Freshly cut battery electrodes, 3 to 24 mm across, drop into this part under a small press, and a gloved finger pulls it out to collect them. It stands loose on the bench in a tunnel 41 mm wide whose roof is 22 mm above the bench. From the axis of the 26 mm drop hole, the tunnel reaches 30 mm back, where its corners have 9 mm radii, and 62 mm forward to its open mouth. Light foil must not cling to it, nothing may stick out of the mouth, and alcohol wipes are usual. 1,000 a year, at little cost.

A cheap, smooth tray that foil does not cling to suits a permanently antistatic grade of ABS. Alcohol wipes would take off an additive that only comes to the surface. At 1,000 a year a simple mould pays, since milling each tray would waste most of a block.

It is 40 x 60 mm, 0.5 mm a side narrower than the tunnel, and its 9 mm corners fit the tunnel's end. Pushed home, it is centred under the drop hole. At 19 mm high it passes 3 mm under the roof.

Walls and floor are an even 1.5 mm, which limits sink and warping, and 1° of draft releases the tray from the mould. Rounded inside corners make small discs easier to pick out.

A tab 20 mm wide runs forward from the rim and ends about 7 mm inside the mouth, where it cannot be knocked. Its end turns down 3 mm as a hook for the fingertip.

The model, in CadQuery:

```python
"""Tray. The origin is the middle of the rim, 19 mm above the bench and, with the tray pushed home, on the drop hole's axis. The mouth lies towards -Y."""

import cadquery as cq

TRAY_W, TRAY_L, TRAY_H, TRAY_R, TRAY_WALL, TRAY_DRAFT = 40, 60, 19, 9, 1.5, 1
TAB_W, TAB_L, HOOK_H = 20, 26, 3


def under(x, y, z):
    return cq.Workplane(cq.Plane(origin=(x, y, z), xDir=(1, 0, 0), normal=(0, 0, -1)))


def form(wall):
    outline = (
        cq.Sketch()
        .rect(TRAY_W - 2 * wall, TRAY_L - 2 * wall)
        .vertices()
        .fillet(TRAY_R - wall)
    )
    return (
        under(0, 0, 0)
        .placeSketch(outline)
        .extrude(TRAY_H - wall, taper=TRAY_DRAFT)
        .faces("<Z")
        .edges()
        .fillet(2 * TRAY_WALL - wall)
    )


tab = (
    cq.Workplane("XY", origin=(0, (TRAY_WALL - TRAY_L) / 2 - TAB_L, -TRAY_WALL))
    .box(TAB_W, TAB_L, TRAY_WALL, centered=(True, False, False))
    .edges("|Z")
    .edges("<Y")
    .fillet(3)
)

# a hook for the fingertip
hook = (
    under(0, 1.5 * TRAY_WALL - TRAY_L / 2 - TAB_L, -TRAY_WALL)
    .slot2D(TAB_W - 6, TRAY_WALL)
    .extrude(HOOK_H, taper=2 * TRAY_DRAFT)
)

tray = form(0).cut(form(TRAY_WALL)).union(tab).union(hook)

result = tray
```
